Please design the cabinet floor for a training bench. It keeps dust out, carries light spare modules and steadies the foot of an upright equipment plate. Slight dishing is acceptable.

Take the middle of the cabinet as datum. Four 40 mm square posts stand at the corners, leaving 1,020 mm clear between them across and 940 mm front to back. Between the posts run four 40 mm wide rails with level tops, each with a slot for M5 nuts along its middle. On the front and rear rails, door catches begin 10 mm in from the rail's inner edge, so the rail beyond that must stay free. The side rails are free over their whole width.

The equipment plate's two stays are screwed down from above with M5, 400 mm left and right of the middle and 146 mm behind it. Nobody can reach underneath to hold a nut. One per bench, 100 a year.

The rails already support all four edges, so the floor can be a flat sheet with no folds: 1.5 mm DC01 steel, laser-cut and powder coated.

Its outline is a cross with short arms, notched for the posts with 1 mm of clearance. It laps 35 mm onto the side rails, where there is room, but only 8 mm onto the front and rear rails. That stops 2 mm short of the door catches.

Four 5.5 mm holes over the side rails' slots, 250 mm either side of the middle, take the holding screws. Two 6.4 mm holes at the stays' places take pressed-in M5 nuts, so the stays can be screwed from above with one hand.

The price of a flat sheet is that it dishes in the middle. Heavy modules belong near the rails.

The model, in CadQuery:

```python
"""Floor."""

import cadquery as cq

BAR = 40
FRAME_W = 1100
FRAME_D = 1020
CROSS_L = FRAME_W - 2 * BAR
SIDE_L = FRAME_D - 2 * BAR
POST_X = (FRAME_W - BAR) / 2
BEARERS_Y = (140, 350)
FLOOR_T = 1.5
GEAR_T = 2
SHEET_PLAY = 1
FLOOR_LAP = (35, 8)
FLOOR_SCREW = 250
GEAR_HOLE_X = 400
GEAR_HOLE_IN = 18
GEAR_Y = BEARERS_Y[0] - GEAR_HOLE_IN
STAY_HOLES = (22, 35)
CLEAR = {2.5: 2.9, 3: 3.4, 4: 4.5, 5: 5.5, 6: 6.6, 8: 9}
CLINCH = {4: (5.4, 7.9), 5: (6.4, 8.7)}  # hole and body of self-clinching nuts


def corners(x, y):
    return [(i * x, j * y) for i in (-1, 1) for j in (-1, 1)]


def rounded_box(w, d, r, h):
    return cq.Workplane("XY").rect(w, d).extrude(h).edges("|Z").fillet(r)


FLOOR_SCREWS = corners(POST_X, FLOOR_SCREW)
FLOOR_NUTS = [(i * GEAR_HOLE_X, GEAR_Y + GEAR_T + STAY_HOLES[0]) for i in (-1, 1)]


def make_floor():
    """Lies on the four low rails, notched for the posts"""
    return (
        rounded_box(CROSS_L + 2 * FLOOR_LAP[0], SIDE_L - 2 * SHEET_PLAY, 2, FLOOR_T)
        .union(rounded_box(CROSS_L - 2 * SHEET_PLAY, SIDE_L + 2 * FLOOR_LAP[1], 2, FLOOR_T))
        .faces(">Z")
        .workplane(origin=(0, 0, FLOOR_T))
        .pushPoints(FLOOR_SCREWS)
        .hole(CLEAR[5])
        .pushPoints(FLOOR_NUTS)
        .hole(CLINCH[5][0])
    )


result = make_floor()
```
